Grease at 0.3 bar must stay in a robot's wrist gear room, under a flat cover on a milled rim, and out of the cable passage beside it; 150 seals are needed a year. From the wrist axis, x along the forearm, the cover is bounded by arcs of 156, 137 and 115 mm about x 0, 255 and 342, with hollow sides of 1,002 mm radius about (190, ±1,143). The room's edge runs 36 mm inside the cover's and ends at a cross wall from x 334 to 354; beyond it a 44 mm cable hole lies at x 390. M6 screws pass at (−144, 0), (−102, ±102), (20, ±142), (150, ±125), (310, ±113) and (434, ±44), and the joint closes to 1.6 mm. Wells of 20 mm over M12 screws also open in the rim, at (220, ±121), (278, ±116), (342, ±100) and (410, ±82).

The seal has two jobs, so it is one sheet with two openings. The large one follows the gear room but stands 1 mm back from its edge. Squeezed, the rubber may spread about 4 mm a side and stand some 3 mm into the room, but the gears keep 27 mm from its edge. It stops at the cross wall, and the sheet covers that wall and everything behind it except the 44 mm cable hole. Grease and cables are thus parted by the same gasket.

Its outside matches the cover, which leaves a band 35 mm wide round the gear room. Nine of the eleven screw holes lie in it, and two behind the cross wall. The sheet also covers the M12 wells, but for 1.5 mm of the last pair, where no grease comes. Beside the others at least 6.2 mm of rubber bears on the rim toward the gear room, and 7.6 mm outside. NBR withstands grease. A 2 mm sheet closed to 1.6 mm is squeezed by a fifth, enough for a milled rim at 0.3 bar. I have it laser-cut, because a cutting die for this long outline would serve only 150 pieces a year.

CAD program (build123d, mm):

```python
"""Gear gasket. The wrist axis is at x = -1710 here, so the brief's x is this x plus 1710."""

import math
from collections import namedtuple
from build123d import *

FOREARM_LENGTH = 1710
Thread = namedtuple("Thread", "pitch core clear head key sink")
METRIC = {3: Thread(0.5, 2.5, 3.4, 5.5, 2.5, 6.5), 4: Thread(0.7, 3.3, 4.5, 7, 3, 8), 5: Thread(0.8, 4.2, 5.5, 8.5, 4, 10), 6: Thread(1, 5, 6.6, 10, 5, 11),
          8: Thread(1.25, 6.8, 9, 13, 6, 15), 10: Thread(1.5, 8.5, 11, 16, 8, 18), 12: Thread(1.75, 10.2, 13.5, 18, 10, 20),
          16: Thread(2, 14, 17.5, 24, 14, 26), 20: Thread(2.5, 17.5, 22, 30, 17, 33)}
Bolts = namedtuple("Bolts", "m circle angles")
Reducer = namedtuple("Reducer", "flange_d flange_t body_d spigot nose carrier_d output crank_r input_d bore case carrier port ratio rated tilt kg")  # kg: case, carrier, bearing, disc, crankshaft, seal, input
evenly = lambda count, start=0: tuple(start + 360 * k / count for k in range(count))
thrice = lambda *angles: tuple(turn + a for turn in evenly(3) for a in angles)
REDUCER_5 = Reducer(290, 28, 240, 25, 27, 200, 65, 60, 50, 32, Bolts(10, 266, evenly(16, 11.25)), Bolts(12, 165, thrice(37.5, 52.5, 67.5, 82.5)), 138, 75, 2800, 7000,
                    (10.8, 13.2, 0.9, 2.3, 0.6, 0.06, 0.9))
Tube = namedtuple("Tube", "d bore length flange_d circle seal_d seal_t bush_d")  # flanged cable tubes, their DIN 3760 seals and the ISO 3547 bushes that centre them there
TUBE_5 = Tube(28, 22, 170, 52, 41, 47, 7, REDUCER_5.bore)
TUBE_M = 4
tube_bolts = lambda size: Bolts(TUBE_M, size.circle, evenly(4, 45))
CHEEK_SIDE = [(-FOREARM_LENGTH, 0, 158), (-1520, -1143, -1000), (-1455, 0, 139), (-1150, 0, 62), (-1455, 0, 139), (-1520, 1143, -1000)]
COVER_SIDE = [*CHEEK_SIDE[:3], (-1368, 0, 117), *CHEEK_SIDE[4:]]
CHEEK_RIM = 38
COVER_SCREWS = [(-1854, 0), *((x, side * z) for x, z in ((-1812, 102), (-1690, 142), (-1560, 125), (-1400, 113), (-1276, 44)) for side in (-1, 1))]
CROSS_WALL_X, CHEEK_CABLE = (-1376, -1356), (-1320, 44)
GEAR_COVER_T = 6
CABLE_COVER_SCREWS = [(x, side * z) for x, z in ((-1786, 76), (-1415, 53)) for side in (-1, 1)]
GASKET_T = 2


def up(z):
    return Pos(0, 0, z)


def circle_of(at, bolts):
    return [at * Rot(0, 0, a) * Pos(bolts.circle / 2, 0) for a in bolts.angles]


def belt(circles, inset=0):
    """The face inside a belt that runs anticlockwise round circles (x, y, r); with r under 0 it passes inside of that one."""
    circles = [(Vector(x, y), r - inset) for x, y, r in circles]
    runs = []
    for (a, ra), (b, rb) in zip(circles, circles[1:] + circles[:1]):
        out = (b - a).normalized().rotate(Axis.Z, -math.degrees(math.acos((ra - rb) / (b - a).length)))
        runs.append((a + out * ra, b + out * rb))
    with BuildSketch(mode=Mode.PRIVATE) as face:
        with BuildLine():
            for (start, end), (after, _) in zip(runs, runs[1:] + runs[:1]):
                Line(start, end)
                if (after - end).length > 1e-6:
                    TangentArc(end, after, tangent=end - start)
        make_face()
    return face.sketch.face() if face.sketch.face().normal_at().Z > 0 else -face.sketch.face()


def polygon(corners, inset=0):
    """The face inside corners (x, y) or (x, y, radius); inset moves every side inward."""
    points = [Vector(c[0], c[1]) for c in corners]
    if sum(a.cross(b).Z for a, b in zip(points, points[1:] + points[:1])) < 0:
        return polygon(corners[::-1], inset)
    circles = []
    for k, corner in enumerate(corners):
        a, b = (points[k] - points[k - 1]).normalized(), (points[(k + 1) % len(points)] - points[k]).normalized()
        left = math.copysign(1, a.cross(b).Z)
        r = left * max(corner[2] - left * inset, 4) if len(corner) > 2 else 0
        centre = points[k] + (a + b).rotate(Axis.Z, 90) * ((r + inset) / (1 + a.dot(b)))
        circles.append((centre.X, centre.Y, r))
    return belt(circles)


def disc(x, y, r):
    return Pos(x, y) * Face(Wire.make_circle(r))


Plate = namedtuple("Plate", "outline thickness windows holes taps", defaults=((), (), ()))
passing = lambda points, m: [(x, y, METRIC[m].clear) for x, y in points]
points_of = lambda bolts, x=0: [(p.position.X + x, p.position.Y) for p in circle_of(up(0), bolts)]
GEAR_COVER = Plate(belt(COVER_SIDE, 2), GEAR_COVER_T, holes=[*passing(COVER_SCREWS, 6), (-FOREARM_LENGTH, 0, TUBE_5.d + 0.4), (CHEEK_CABLE[0], 0, CHEEK_CABLE[1])],
                   taps=[*((x, y, TUBE_M) for x, y in points_of(tube_bolts(TUBE_5), -FOREARM_LENGTH)), *((x, y, 5) for x, y in CABLE_COVER_SCREWS)])
GEAR_ROOM = (belt(COVER_SIDE, CHEEK_RIM - 1) & polygon([(-2000, -200), (CROSS_WALL_X[0] + 1, -200), (CROSS_WALL_X[0] + 1, 200), (-2000, 200)])).face()
GEAR_GASKET = Plate(GEAR_COVER.outline, GASKET_T, [GEAR_ROOM], [*passing(COVER_SCREWS, 6), (CHEEK_CABLE[0], 0, CHEEK_CABLE[1])])
plate = GEAR_GASKET

with BuildPart() as sheet:
    with BuildSketch():
        add(plate.outline)
        for window in (*plate.windows, *(disc(x, y, d / 2) for x, y, d in (*plate.holes, *plate.taps))):
            add(window, mode=Mode.SUBTRACT)
    extrude(amount=plate.thickness, dir=(0, 0, 1))

result = sheet.part
```
